On a rotor that turns anticlockwise, one part must set the pitch of all three blades together. It turns with the rotor at up to 6,800 rpm and slides 1.5 mm up and down from mid travel.

Datum: centre of its underside. Three 4.2 mm posts on a 10.6 mm circle, at 60°, 180° and 300° from x, guide it and turn it. A rod that does not turn lifts it from below through a ball bearing of 2 × 5 × 2.3 mm. Three link balls, 3.2 mm wide, have their centres at x = 7.6, y = 9, z = 2.35, and again every 120°; each is held by an M1.6 × 6 screw along x. The blades always press down, with 46 N in all.

At mid travel the motor's top is 1.7 mm below the datum, and a 15 mm mast begins 4.7 mm above it. We need 240 a year.

Room is the difficulty: 6.4 mm between motor and mast, with 3 mm of travel in it. The ring is 4.7 mm thick for the links' threads. A recess of 15.25 mm from above leaves a 3 mm floor and lets the mast's foot in as the ring rises. Either end of travel keeps 0.2 mm.

Since the blades only press down, the bearing goes in from below, under a 0.7 mm lip that carries the load. It needs no clip, only a weak retaining compound.

The post holes are 4.3 mm, 0.1 mm over the posts, for free sliding. Three lugs on the 21 mm body give each ball a flat face at x = 6, tapped M1.6 and 3.6 mm deep.

I mill it from 7075, from both sides: light for its speed, and strong enough for fine threads and walls of 0.6 mm beside the bearing. At x = 0 each lug would step 0.5 mm out of the body with a sharp inner corner, which a mill can't cut. So that corner is filled to a cutter's radius of 1.6 mm, like the one beside each ball. The step is too low for a full fillet of that size, so the arc leaves the body smoothly and ends at the lug's outer edge, in place of the step's side; nothing lies near it.

CAD program (CadQuery, mm):

```python
"""Anticlockwise ring. Slides on the mast's posts and carries the three links. Its bearing lies under a lip, for the blades always press it down."""

import math
import cadquery as cq

BELL_PCD = 10.6
ROTOR_MAST_D = 15
MAST_POST_D = 4.2
RING_D = 21
RING_T = 4.7
RING_FLOOR = 3
RING_PIN = 9
RING_RECESS, RING_SEAT, RING_LIP, POST_HOLE = ROTOR_MAST_D + 0.25, 5.05, 4.1, MAST_POST_D + 0.1  # the seat is for a bearing 682
LINK_PLANE = 6
LINK_THREAD = 3.6
THREAD_D, PITCH, TAP_DRILL = 1.6, 0.35, 1.25


def cosd(angle):
    return math.cos(math.radians(angle))


def sind(angle):
    return math.sin(math.radians(angle))


def polar(radius, angle):
    return radius * cosd(angle), radius * sind(angle)


def circle_of(d, count, first=0):
    return [polar(d / 2, first + k * 360 / count) for k in range(count)]


def block(x0, x1, y0, y1):
    """A block as thick as the ring."""
    return cq.Workplane("XY", origin=(x0, y0, 0)).box(x1 - x0, y1 - y0, RING_T, centered=False)


def turned(shape, k):
    return shape.rotate((0, 0, 0), (0, 0, 1), 120 * k)


BELL_SCREWS = circle_of(BELL_PCD, 3, 60)

# The corner where each lug steps out of the body is rounded for the cutter. The lugs start too high, to make room for the arc, and are then cut to size
ring = cq.Workplane("XY").circle(RING_D / 2).extrude(RING_T)
lug = block(0, LINK_PLANE, 6, RING_PIN + 5)
for k in range(3):
    ring = ring.union(turned(lug, k))
corners = [
    ring.edges("|Z").edges(cq.selectors.NearestToPointSelector((x, y, RING_T / 2))).val()
    for x, y in circle_of(RING_D, 3, 90)
]
ring = ring.newObject(corners).fillet(1.6)

top = block(-3, LINK_PLANE + 1, RING_PIN + 2, RING_PIN + 6)
side = block(LINK_PLANE, 12, RING_PIN - 2.8, 14).edges("|Z").edges("<X").edges("<Y").fillet(1.6)

# Blind threads, drilled two pitches deeper
pin = (LINK_PLANE, RING_PIN, RING_T / 2)
thread = cq.Workplane("YZ", origin=pin).circle(THREAD_D / 2).extrude(-LINK_THREAD)
drill = cq.Workplane("YZ", origin=pin).circle(TAP_DRILL / 2).extrude(-(LINK_THREAD + 2 * PITCH))

for k in range(3):
    for tool in (top, side, thread, drill):
        ring = ring.cut(turned(tool, k))

result = (
    ring
    .cut(cq.Workplane("XY", origin=(0, 0, RING_FLOOR)).circle(RING_RECESS / 2).extrude(RING_T))
    .cut(cq.Workplane("XY").circle(RING_SEAT / 2).extrude(2.3))
    .cut(cq.Workplane("XY").circle(RING_LIP / 2).extrude(RING_T))
    .cut(cq.Workplane("XY").pushPoints(BELL_SCREWS).circle(POST_HOLE / 2).extrude(RING_T))
)
```
